One camera watches the path from behind a slot in the robot's turret, and it needs a holder. Measure from the turret's floor, z = 0, and from the camera's back, x = 0, with x forward.

The camera is 122 mm wide, 38 high and 26 deep and weighs 115 g. It has two M3 threads in its back, 45 mm apart, and they must sit 37 mm above the floor. Its lead leaves the back 39 mm to one side of the middle and must stay free. The floor offers two M4 threads at x = −20, 40 mm apart, reached from above.

Allow for jolts of 10 g. The space is dry, behind a window. We build fifty robots a year.

An angle with one bend is enough, so I cut it from 2 mm 5052 sheet and fold it. The upright lies against the camera's back and the foot runs rearward, where a driver reaches its screws from above.

At 10 g the camera pushes with 11 N, 37 mm above the floor: 0.42 N m on a section 70 × 2 mm, about 9 MPa. Stiffness and handling set the sheet, not strength.

The width of 70 mm carries the 45 mm screw pitch with 12.5 mm to spare at each end and stops 4 mm short of the lead's middle line. The upright is 49 mm tall, 12 mm above the camera's screws. The foot is 34 mm long, 14 mm past its own screws. Holes are 3.4 mm for the M3 and 4.5 mm for the M4, so the camera can be squared up before tightening. It is anodised black.

CAD program (build123d, mm):

```python
"""Front camera bracket."""

from itertools import combinations
from math import radians, tan
from build123d import *

CLEAR = {2: 2.4, 2.5: 2.9, 3: 3.4, 4: 4.5, 5: 5.5, 6: 6.6, 8: 9, 10: 11}
SHEET = 2
DECK_Z = 752
TURRET_FLOOR_T = 4
SLOT_Z = 793
CAMERA_SCREWS = 45
BRACKET_W = 70
BRACKET_FOOT = 34
BRACKET_SCREWS = (20, 40)
DOWN = (Align.CENTER, Align.CENTER, Align.MAX)
CUT = Mode.SUBTRACT


def hole(d, depth):
    Cylinder(d / 2, depth, align=DOWN, mode=CUT)


def facing(at, way):
    """A place whose z points along way."""
    return Plane(at, z_dir=way).location


def flipped(spots):
    return [spot * Rot(180, 0, 0) for spot in spots]


def normal_of(facet):
    points = [Vector(p) for p in facet]
    return sum((a.cross(b) for a, b in zip(points, points[1:] + points[:1])), Vector()).normalized()


def folded(t, facets):
    """Sheet metal with an inside radius of t. Each facet lists the corners of its back face, anticlockwise seen from the front; facets that share an edge are bent there."""
    rims = [[(tuple(a), tuple(b)) for a, b in zip(f, f[1:] + f[:1])] for f in facets]
    faces, normals = [Face(Wire.make_polygon(f)) for f in facets], [normal_of(f) for f in facets]
    bends = []
    for i, k in combinations(range(len(facets)), 2):
        for a, b in ((Vector(a), Vector(b)) for a, b in rims[i] if (b, a) in rims[k]):
            along, angle = (b - a).normalized(), normals[i].get_angle(normals[k])
            way = 1 if normals[i].cross(normals[k]).dot(along) > 0 else -1
            radius = t if way > 0 else 2 * t
            setback, sides = radius * tan(radians(angle / 2)), {i: normals[i].cross(along), k: along.cross(normals[k])}
            p, q = a - along * 60, b + along * 60
            for n, inward in sides.items():
                faces[n] = (faces[n] - Face(Wire.make_polygon([p - inward * t, q - inward * t, q + inward * setback, p + inward * setback]))).faces()[0]
            bends.append((i, a, b, sides, setback, Axis(a + sides[i] * setback - normals[i] * radius * way, along * way), angle))
    with BuildPart() as sheet:
        for face, normal in zip(faces, normals):
            extrude(face, amount=t, dir=normal)
        for i, a, b, sides, setback, axis, angle in bends:
            along = (b - a).normalized()
            ends = [[(v.center() - a).dot(along) for v in faces[n].vertices() if abs((v.center() - a).dot(inward) - setback) < 1e-4] for n, inward in sides.items()]
            p, q = (a + sides[i] * setback + along * s for s in (max(0, *map(min, ends)), min((b - a).length, *map(max, ends))))
            revolve(Face(Wire.make_polygon([p, q, q + normals[i] * t, p + normals[i] * t])), axis, angle)
    return sheet.part


def strip(t, bends, y0, y1):
    """Sheet folded along y through bends (x, z), with its thickness to the left of that path."""
    return folded(t, [[(a[0], y0, a[1]), (b[0], y0, b[1]), (b[0], y1, b[1]), (a[0], y1, a[1])] for a, b in zip(bends, bends[1:])])


TURRET_LOW = DECK_Z + TURRET_FLOOR_T
BRACKET_HOLES = [Pos(-BRACKET_SCREWS[0], side * BRACKET_SCREWS[1] / 2, 0) for side in (1, -1)]
height = SLOT_Z - TURRET_LOW

with BuildPart() as bracket:
    add(strip(SHEET, [(-SHEET, height + 12), (-SHEET, SHEET), (-BRACKET_FOOT, SHEET)], -BRACKET_W / 2, BRACKET_W / 2))
    with Locations(*flipped(BRACKET_HOLES)):
        hole(CLEAR[4], SHEET)
    with Locations(*[facing((0, side * CAMERA_SCREWS / 2, height), (1, 0, 0)) for side in (1, -1)]):
        hole(CLEAR[3], SHEET)

result = bracket.part
```
